This piece closes the top of a robot's column and holds the drive that turns the arm. Depths count down from its top face. Angles count from the right; the rear is at 90°.

- **Column:** 150 mm outside, 144 bore, ending 2.5 deep. Six M4 countersunk screws enter at 13 deep from 0°, six at 46 from 30°.
- **Drive:** its axis is 16 mm behind the column's. Its body is 85 mm across and rests on its rear face, 50 deep. Eight M4 screws on a 75 mm circle (every 30°, without 0, 90, 180 and 270°) reach 8.5 mm past that face; a 4 mm dowel at 180° reaches 5. A 56 mm tail and, at 0° and 30.5 mm out, a 3.5 mm lead continue downward.
- **Seal:** a slide ring, 87.8 to 91.8 mm across, on foam; together they need 2.3 mm of depth.
- **Load:** 157 N m in twist or tilt.

Stay above 70 deep. 100 a year.

The offset drive rules out a plain turned ring. I turn a flanged plug from a 6061-T6 billet, then mill the socket from above and the hollow from below.

The flange is 2.5 mm thick and covers the column's edge. The plug below it is 143.92 across and touches the column on two lands, one for each ring of screws. Between them it is relieved to 137. The wall behind the screws is 5.5 mm, which gives the M4 threads their length.

The socket is 85 across and 50 deep, with a 3 mm wall round it and a 3.5 mm roof over the hollow. Its floor is 12 mm thick because the drive's screws reach 8.5 mm into it. Only the ribs at screws and dowel need that depth, so pockets from below leave a 3 mm seat between them. A 57.5 mm hole passes the tail.

The seal's groove is 2.4 wide and 2.3 deep, 1.2 mm outside the socket.

CAD program (build123d, mm):

```python
"""Base head. Closes the column (the tube) and holds its drive (J1); hollowed from below.

The origin is on the column's axis, 177 below the top face; z runs up, and y to the rear.
"""

import math
from types import SimpleNamespace as Sizes
from build123d import *

PLAY = 0.04  # of pilots and bonded seats, off the shaft
BEARING_PRESS = 0.01
LEAD_IN = 0.5
WALL = 3
WIPER_GROOVE = (2.4, 2.3)
METRIC = {  # pitch, clearance hole, cap head across, key
    2: (0.4, 2.4, 3.8, 1.5), 2.5: (0.45, 2.9, 4.5, 2), 3: (0.5, 3.4, 5.5, 2.5),
    4: (0.7, 4.5, 7, 3), 5: (0.8, 5.5, 8.5, 4), 8: (1.25, 9, 13, 6),
}
TUBE_SCREW = (4, 8)
NOSE_SEAL_WIDTH = 3
LIP_PRESS = 0.35  # how far a seal's free lip stands inside its shaft
NOSE_RAMP, NOSE_RAMP_ANGLE = 2 * LIP_PRESS, 20  # the nose's end starts inside the free lip, and opens it
SHAFT_END = 1
COVER_LONG = 11.5
RING_HUB = 3
RING_STEP = 0.5  # by which the motor ring's bore is under the journal, so that the rear bearing passes its seat
HEAD_WINDOW = (9, 3.3)
MOTOR_LEAD_ANGLE = 0
REAR_GROMMET, REAR_GROMMET_GAP = 3.5, 0.5  # in the encoder cover


def drive(**given):
    """A module's sizes. Its z runs toward the output, from the joint between gear and front plate."""
    g = Sizes(**given)
    g.top = g.spline + g.race
    g.ring = g.top + g.stand
    g.face = g.ring + g.disc
    g.back = -g.plate - g.housing
    g.brake_back = g.back - g.brake_long
    g.end = g.brake_back - COVER_LONG
    g.tail = g.end - (REAR_GROMMET + REAR_GROMMET_GAP) * g.harness
    g.stator_long = g.housing - 8
    g.stator_mid = -g.plate - 2 - g.stator_long / 2
    g.rotor_seat, g.nose, g.shaft_bore = g.shaft + 3, g.shaft - 2, g.shaft - 4
    g.nose_end, g.shaft_end = g.cup + NOSE_SEAL_WIDTH + 1, g.brake_back - SHAFT_END
    g.nose_tip, g.ramp = g.nose - 2 * NOSE_RAMP, g.nose_end - NOSE_RAMP / math.tan(math.radians(NOSE_RAMP_ANGLE))
    g.ring_bore, g.journal_end = g.shaft - RING_STEP, g.brake_back + RING_HUB + LEAD_IN
    g.journal, g.seal = g.shaft + BEARING_PRESS, g.plate - 2
    g.wiper_radius = g.outside / 2 + WIPER_GROOVE[0]
    g.brake_circle = g.brake - 2 * g.brake_screw
    g.encoder_room = g.brake_circle - METRIC[g.brake_screw][1] - 1.8
    g.lead_radius = (g.brake + g.lead) / 2 + 0.8
    g.cover_boss = g.tube_bearing + 3
    g.encoder_radius = (g.cover_boss + HEAD_WINDOW[1]) / 2 + 0.1
    g.tie_reach = g.tie - g.top - g.plate - g.rim
    g.gear_ring = g.gear_pilot + 2
    g.gear_angles, g.short_angles, g.output_angles = ([360 * k / count for k in range(count)] for count in (g.screws, g.shorts, g.out_screws))
    g.tie_angles = [angle for angle in g.gear_angles if angle not in g.short_angles]
    return g


SIZE_25 = drive(
    size=25, kind="long cup", outside=85, race_d=85, output_d=60, flex=63, gear_pilot=64.5, spline=10, race=31.5, stand=2.5, cup=34, rollers=(60, 3.2), tilt=330,
    screw=4, screws=12, shorts=4, circle=75, tie=90, short=55, dowel=4, dowel_long=10, key_angle=180,
    out_screw=5, out_screws=10, out_long=14, out_circle=44, disc=2, web=5, pilot=34, tube=20, bore=17, tube_bearing=27, harness=True, shaft=25, bearing=32,
    stator=68, stator_bore=41, stack=16, plate=6, housing=34, rim=34, body=85, brake=56, brake_long=13, brake_screw=2.5, brake_bolt=25,
    lead=3.5, rated=67, peak=157, speed=120, watts=300, torque=0.9, holds=1.3, gear_g=(180, 545, 175, 65, 175), motor_g=330, brake_g=160)
BASE_D, BASE_HIGH = 150, 177
BASE_BORE = 144
BASE_OFFSET = 16  # J1 stands behind the middle of the base
J1_LIFT = -10  # its long gear is sunk into the head
HEAD_FLANGE, HEAD_PLUG, HEAD_LONG, HEAD_ROOF, HEAD_WALL = 2.5, 52, 62, 3.5, 5.5
HEAD_RELIEF = (136, 159)
HEAD_RINGS = [(131, 30), (164, 0)]
SOCKET_SEAT = 3
FLOOR_CORNER = 4.5
POCKET_CORNER = 6.5
DOWN = (Align.CENTER, Align.CENTER, Align.MAX)


def profile(*corners):
    """Half section of a round piece: corners (diameter, z), or (diameter, z, chamfer)."""
    points = []
    for before, (d, z, *size), after in zip([corners[-1], *corners], corners, [*corners[1:], corners[0]]):
        at = Vector(d / 2, 0, z)
        points += [at + (Vector(other[0] / 2, 0, other[1]) - at).normalized() * size[0] for other in (before, after)] if size else [at]
    return Face(Wire.make_polygon(points))


def circle_of(diameter, angles, z=0):
    return [Rot(0, 0, a) * Pos(diameter / 2, 0, z) for a in angles]


def radial(radius, z, first, count=6):
    """Places round a cylinder, each with its z pointing outward."""
    return [Rot(0, 0, first + 360 / count * k) * Pos(radius, 0, z) * Rot(0, 90, 0) for k in range(count)]


def plain(places, d, depth, **more):
    """A row of holes; each place has its z pointing out of the metal."""
    return Sizes(**{"places": list(places), "d": d, "depth": depth, "pitch": 0, "blind": False, "reamed": False, "sink": 0, "recess": None, **more})


def tapped(places, screw, reach, blind=True, pitch=None):
    """Threads for a screw that goes in by reach; a blind one runs 1.6 pitches further."""
    pitch = pitch or METRIC[screw][0]
    return plain(places, screw, reach + 1.6 * pitch * blind, pitch=pitch, blind=blind)


def dowelled(places, g, reach):
    """Reamed holes for a dowel that goes in by reach."""
    return plain(places, g.dowel, reach + 1, reamed=True, blind=True)


def drill(rows):
    """Cuts rows of holes into the part being built."""
    for row in rows:
        r = row.d / 2
        with Locations(*row.places):
            Cylinder(r, row.depth, align=DOWN, mode=Mode.SUBTRACT)
            if row.pitch and row.blind:
                Cylinder(r - row.pitch / 2, row.depth + 1.6 * row.pitch, align=DOWN, mode=Mode.SUBTRACT)
            if row.sink:
                with Locations((0, 0, 0.5)):
                    Cone(r / 2, row.sink / 2 + 0.5, row.sink / 2 + 0.5 - r / 2, align=DOWN, mode=Mode.SUBTRACT)
            if row.recess:
                Cylinder(row.recess[0] / 2, row.recess[1], align=DOWN, mode=Mode.SUBTRACT)


def grown(face, amount):
    return Face(face.outer_wire().offset_2d(amount))


def milled(face, corner):
    """The outline with all its corners as round as a cutter leaves them."""
    return grown(grown(face, -corner), corner)


def wiper_groove(g, z):
    """Half section of the groove round a module's socket."""
    (wide, deep), radius = WIPER_GROOVE, g.wiper_radius
    return profile((2 * radius - wide, z), (2 * radius + wide, z), (2 * radius + wide, z - deep), (2 * radius - wide, z - deep))


def lead_in(d, z, *below):
    """Half section of a bore that opens at z with a chamfer; below: its corners further down."""
    return profile((0, z), (d + 2 * LEAD_IN, z), (d, z - LEAD_IN), *below, (0, below[-1][1]))


def key_place(g, z=0):
    """The dowel between motor housing and socket, which clocks the module and backs up the tie screws' friction."""
    return circle_of(g.circle, [g.key_angle], -g.plate - g.rim + z)


def base_screws(rings, radius):
    return [place for z, first in rings for place in radial(radius, z, first)]


def socket(g, mouth, end):
    """Half section of the bore that takes a module whose z is mouth at the opening; the brake's room runs on to end."""
    shoulder = -g.plate - g.rim
    body = [(g.body + 1, shoulder), (g.body + 1, g.back - 0.5), (g.brake + 1.5, g.back - 0.5)] if g.rim < g.housing else [(g.brake + 1.5, shoulder)]
    return lead_in(g.outside, mouth, (g.outside, shoulder), *body, (g.brake + 1.5, end))


def socket_holes(g, at, floor):
    """Threads for the tie screws, the dowel's hole, and the way for the motor's lead through a floor that thick."""
    return [
        tapped([at * p for p in circle_of(g.circle, g.tie_angles, -g.plate - g.rim)], g.screw, g.tie_reach),
        dowelled([at * p for p in key_place(g)], g, g.dowel_long / 2),
        plain([at * p for p in circle_of(2 * g.lead_radius, [MOTOR_LEAD_ANGLE], g.back)], g.lead + 2.5, floor),
    ]


def floor_pocket(g, room, clock=0):
    """Lightens a socket's floor from behind, and leaves a rib for each tie screw and the dowel."""
    with BuildSketch() as pocket:
        add(room)
        for angle in (*g.tie_angles, g.key_angle):
            SlotArc(Rot(0, 0, angle + clock) * Edge.make_line((g.circle / 2, 0), (g.circle, 0)), 2 * g.screw + 1, mode=Mode.SUBTRACT)
    return milled(pocket.face(), FLOOR_CORNER)


J1_SEAM = Pos(0, BASE_OFFSET, BASE_HIGH)
J1_PLACE = J1_SEAM * Pos(0, 0, J1_LIFT)


def base_head_holes():
    return [tapped(base_screws(HEAD_RINGS, BASE_BORE / 2), TUBE_SCREW[0], HEAD_WALL + 1.3), *socket_holes(SIZE_25, J1_PLACE, HEAD_LONG + J1_LIFT + SIZE_25.back)]


def head_hollow():
    with BuildSketch() as hollow:
        Circle(BASE_BORE / 2 - HEAD_WALL)
        with Locations((0, BASE_OFFSET)):
            Circle(SIZE_25.outside / 2 + WALL, mode=Mode.SUBTRACT)
            Rectangle(2 * POCKET_CORNER, BASE_D, align=(Align.CENTER, Align.MIN), mode=Mode.SUBTRACT)
    return milled(hollow.face(), POCKET_CORNER)


def head_floor():
    return Pos(0, BASE_OFFSET) * floor_pocket(SIZE_25, Face(Wire.make_circle(SIZE_25.outside / 2 + WALL + 2)))


def head_body():
    """A flanged plug with a waist, stepped down below to the boss round J1's socket."""
    plug, bottom, under, (low, high) = BASE_BORE - 2 * PLAY, BASE_HIGH - HEAD_LONG, BASE_HIGH - HEAD_FLANGE, HEAD_RELIEF
    waist, boss, rim = BASE_BORE - 2 * HEAD_WALL + 4, SIZE_25.outside + 2 * (BASE_OFFSET + WALL), BASE_HIGH - HEAD_PLUG
    with BuildPart() as part:
        revolve(profile(
            (0, bottom), (boss, bottom), (boss, rim), (plug, rim, 1), (plug, low), (waist, low), (waist, high), (plug, high), (plug, under),
            (BASE_D, under), (BASE_D, BASE_HIGH, 1), (0, BASE_HIGH)))
    return part.part


bottom, body = BASE_HIGH - HEAD_LONG, head_body()
with BuildPart() as part:
    add(body)
    for section in (socket(SIZE_25, -J1_LIFT, -HEAD_LONG), wiper_groove(SIZE_25, -J1_LIFT)):
        add(J1_PLACE * Solid.revolve(section, 360, Axis.Z), mode=Mode.SUBTRACT)
    for outline, deep in ((head_hollow(), HEAD_LONG - HEAD_ROOF), (head_floor(), HEAD_LONG + J1_LIFT + SIZE_25.back - SOCKET_SEAT)):
        extrude(Pos(0, 0, bottom) * outline, amount=deep, dir=(0, 0, 1), mode=Mode.SUBTRACT)
    drill(base_head_holes())

result = part.part
```
